The rover's rocker axles end in a bearing block that hangs under the middle of a thin sheet deck. We need a piece, one ahead of the block and one behind, that carries the block's load out to the deck's stiff folded edges.

Datum: the deck's flat underside, on the axle line at the body's centre.

- Block: its face stands 15 mm from the axle line and is 50 mm wide, with M3 threads 15 mm either side of centre, 10.5 mm below the deck.
- Deck: M3 screws come down through it 91 mm either side of centre, 24 mm from the axle line. No spanner reaches them from below.
- Side walls: inner faces 98.5 mm either side of centre.
- Cable grommets in the deck start 37 mm from the axle line.

Load: the block pulls each piece down with 100 N. Dry, dusty, indoors. Four a year.

The load has to travel 76 mm sideways, from the block's screws to the deck's. Sheet standing on edge does that with little weight, so this is a 1.5 mm plate of 5052-H32, laser cut, with two tabs folded in one stroke.

The plate is 20.5 mm deep beside the block and tapers to 8.5 mm at its ends, following the bending moment. With 50 N at each end, the deep section sees 50 × 76 / 88 = 43 MPa at the screw hole, under a quarter of yield.

The tabs are 20 mm wide and lie flat under the deck at its edges. Each has a 4.2 mm hole for an M3 clinch nut, because nobody can hold a loose nut there. They reach 30 mm from the axle line, short of the grommets. Between the tabs the top edge stays 4 mm below the deck.

The two holes at the block are 3.8 mm for M3, so scatter in the bend doesn't stop the screws from entering.

The model, in CadQuery:

```python
"""Bulkhead."""

import cadquery as cq

BLOCK_W = 30
BLOCK_L = 50
DECK_Z = 244
SHEET_T, BEND_R = 1.5, 1.5
UNDER_DECK_Z = DECK_Z - SHEET_T
END_SHOULDER_Z = 238.5
BULKHEAD_HALF, BULKHEAD_Z, BULKHEAD_END_Z, BULKHEAD_SCREW_Y, BULKHEAD_SCREW_Z, TAB_W, TAB_END_X = 96, 218, 230, 15, 232, 20, 30
BOX_W = 166
ANGLE_HOLE = 8
SIDE_ANGLE = (66, 48)
CLINCH_HOLE = {3: 4.2, 5: 6.4}


def folded(workplane):
    """The section of a bent sheet."""
    x, z = BLOCK_W / 2, UNDER_DECK_Z
    bend_x, bend_z = x + SHEET_T + BEND_R, z - SHEET_T - BEND_R
    return (
        workplane.moveTo(x, END_SHOULDER_Z)
        .lineTo(x, bend_z)
        .tangentArcPoint((bend_x, z), relative=False)
        .lineTo(TAB_END_X, z)
        .lineTo(TAB_END_X, z - SHEET_T)
        .lineTo(bend_x, z - SHEET_T)
        .tangentArcPoint((x + SHEET_T, bend_z), relative=False)
        .lineTo(x + SHEET_T, END_SHOULDER_Z)
        .close()
    )


def both_halves(right):
    return right + [(-x, y) for x, y in reversed(right)]


def angle_holes(size, far):
    return [(side * size[1] / 2, far / 2 + ANGLE_HOLE) for side in (-1, 1)]


SIDE_ANGLE_SCREWS = [(x, side * y) for side in (-1, 1) for x, y in angle_holes(SIDE_ANGLE, BOX_W)]
FLANK_HOLE_D = 3.8  # room for the scatter of the bend
BULKHEAD_OUTLINE = both_halves([(BLOCK_L / 2, BULKHEAD_Z), (BULKHEAD_HALF, BULKHEAD_END_Z), (BULKHEAD_HALF, END_SHOULDER_Z)])
TAB_NUTS = [(x, y) for x, y in SIDE_ANGLE_SCREWS if x > 0]


def make_bulkhead():
    """Two of them carry the axle block's load out to the deck's folded edges.
    Z is taken from the floor; the deck's underside is at Z = 242.5."""
    bulkhead = (
        cq.Workplane("YZ")
        .workplane(offset=BLOCK_W / 2)
        .polyline(BULKHEAD_OUTLINE)
        .close()
        .pushPoints([(side * BULKHEAD_SCREW_Y, BULKHEAD_SCREW_Z) for side in (-1, 1)])
        .circle(FLANK_HOLE_D / 2)
        .extrude(SHEET_T)
    )
    for side in (-1, 1):
        section = folded(cq.Workplane("XZ").workplane(offset=side * (BULKHEAD_HALF - TAB_W / 2)))
        bulkhead = bulkhead.union(section.extrude(TAB_W / 2, both=True))
    nut_holes = (
        cq.Workplane("XY")
        .workplane(offset=UNDER_DECK_Z)
        .pushPoints(TAB_NUTS)
        .circle(CLINCH_HOLE[3] / 2)
        .extrude(-SHEET_T)
    )
    return bulkhead.cut(nut_holes)


result = make_bulkhead()
```
